A cast aluminium forearm is clamped to a robot's elbow by a ring of steel cap screws. Their heads would sink into the aluminium, so something harder must lie under them.

- 24 M8 screws of class 12.9 on a 218 mm circle, evenly spaced, the first 7.5° from the horizontal; about 30 kN each, heads 13 mm across.
- The collar is 240 mm outside. A shoulder of 203 mm stands up inside the screw circle.
- Further along, the forearm stands out up to 119 mm from its axis, and the collar blocks the other way. The parts are fitted after the casting is finished.
- The screws can take up to 6 mm under their heads.
- Exposed surface: dust and splashes.
- 300 arms a year.

A closed ring that fits the 203 mm shoulder could be worked over the forearm: tilted at the nose, then off centre past the high part, which is only about 180 mm from top to bottom. But it would be trapped once the wrist is on, so the ring is made as two equal halves. Each covers twelve screws and is brought in from the side. A 1 mm gap at the joints keeps the halves from meeting.

Flat plate is simply laser-cut and drilled. S355 of 4.76 mm fits under the heads. The ring runs from 204 to 240 mm, just clear of the shoulder and flush with the collar, with 9 mm holes.

Directly under a head, 30 kN on about 69 mm² is 430 MPa, too much for cast aluminium. The plate spreads it over roughly 190 mm², or about 160 MPa. Separate washers would spread it less evenly and mean 24 loose pieces. Paint protects the edges.

CAD program (CadQuery, mm):

```python
"""Collar plate."""

import cadquery as cq

CLEARANCE = {3: 3.4, 4: 4.5, 5: 5.5, 6: 6.6, 8: 9, 10: 11, 12: 13.5, 16: 17.5}

COLLAR_PLATE, COLLAR_SHEET = (240, 204), 4.76
CASE_BOLT, CASE_BOLT_CIRCLE = 8, 218

half = (
    cq.Workplane("XY", origin=(0.5, 0, 0))
    .box(COLLAR_PLATE[0], 2 * COLLAR_PLATE[0], COLLAR_SHEET, centered=(False, True, False))
)

plate = (
    cq.Workplane("XY")
    .circle(COLLAR_PLATE[0] / 2)
    .circle(COLLAR_PLATE[1] / 2)
    .extrude(COLLAR_SHEET)
    .intersect(half)
)

collar_holes = (
    cq.Workplane("XY")
    .polarArray(CASE_BOLT_CIRCLE / 2, -82.5, 165, 12)
    .circle(CLEARANCE[CASE_BOLT] / 2)
    .extrude(COLLAR_SHEET)
)

result = plate.cut(collar_holes)
```
